On each side of a leg exerciser a coupler joins the upper thigh tube to the link below it and so steers the thigh.

- Two parallel pivots, 131.3 mm apart.
- At each, a bronze bush is fixed to the tube: 9.9 mm outside, with 4 mm between its seat and a 14 mm flange. The coupler turns on the bush and is kept on by the flange.
- Load along the line of the pivots: up to 500 N, push or pull, when the knee runs on to its stops.
- Slow rocking for hours a day; bedside use, wiped with disinfectant.
- 3,000 a year, the same part left and right.

A flat part with two holes is laser cut from 3.04 mm S235. That thickness fits the 4 mm on the bush with about 1 mm to spare, so the plate can't be pinched. The two pivot holes are drilled and reamed to 10 mm, because a laser edge is too rough to turn on. Chrome follows.

The small eye has a radius of 8 mm, just more than the 14 mm flange, so the flange bears all round. The other eye has a radius of 17 mm.

Between them the band bows to one side, with its middle about 22 mm off the line of the pivots. That costs bending: 500 N × 22 mm over a section 14 mm wide gives 111 MPa, and with the direct load about 123 MPa. S235 carries this. The plate is flat and has no countersinks, so turning it over gives the other side.

CAD program (CadQuery, mm):

```python
"""Curved plate."""

from math import atan2, cos, degrees, dist, hypot, radians, sin
import cadquery as cq

PLATE_T = 3.04
KNEE_X, KNEE_Z = 245, 205
THIGH_TILT = 15
LINK_TILT = 13
THIGH_PIVOT = 167
LINK_BACK = 110
LINK_DROP = 20
LINK_OFFSET = 34
LINK_PIVOT = 160
BUSH_D = 10
PLATE_BIG, PLATE_SMALL, PLATE_OUTER, PLATE_INNER = 17, 8, 31, 15


def polar(r, angle, centre=(0, 0)):
    return (centre[0] + r * cos(radians(angle)), centre[1] + r * sin(radians(angle)))


def turned(point, angle, centre=(0, 0)):
    return polar(hypot(*point), degrees(atan2(point[1], point[0])) + angle, centre)


KNEE = (KNEE_X, KNEE_Z)
LINK = (KNEE_X - LINK_BACK, KNEE_Z - LINK_DROP)
PLATE_LOW = turned((LINK_PIVOT, -LINK_OFFSET), -LINK_TILT, LINK)
PLATE_HIGH = polar(THIGH_PIVOT, -THIGH_TILT, KNEE)
PLATE_L = dist(PLATE_LOW, PLATE_HIGH)

tip = (PLATE_L, 0)
plate = (
    cq.Workplane("XY")
    .moveTo(*polar(PLATE_BIG, 115))
    .threePointArc((0.42 * PLATE_L, PLATE_OUTER), polar(PLATE_SMALL, 55, tip))
    .threePointArc(polar(PLATE_SMALL, -30, tip), polar(PLATE_SMALL, -125, tip))
    .threePointArc((0.6 * PLATE_L, PLATE_INNER), polar(PLATE_BIG, -50))
    .threePointArc(polar(PLATE_BIG, 200), polar(PLATE_BIG, 115))
    .close()
    .pushPoints([(0, 0), tip])
    .circle(BUSH_D / 2)
    .extrude(PLATE_T)
)

result = plate
```
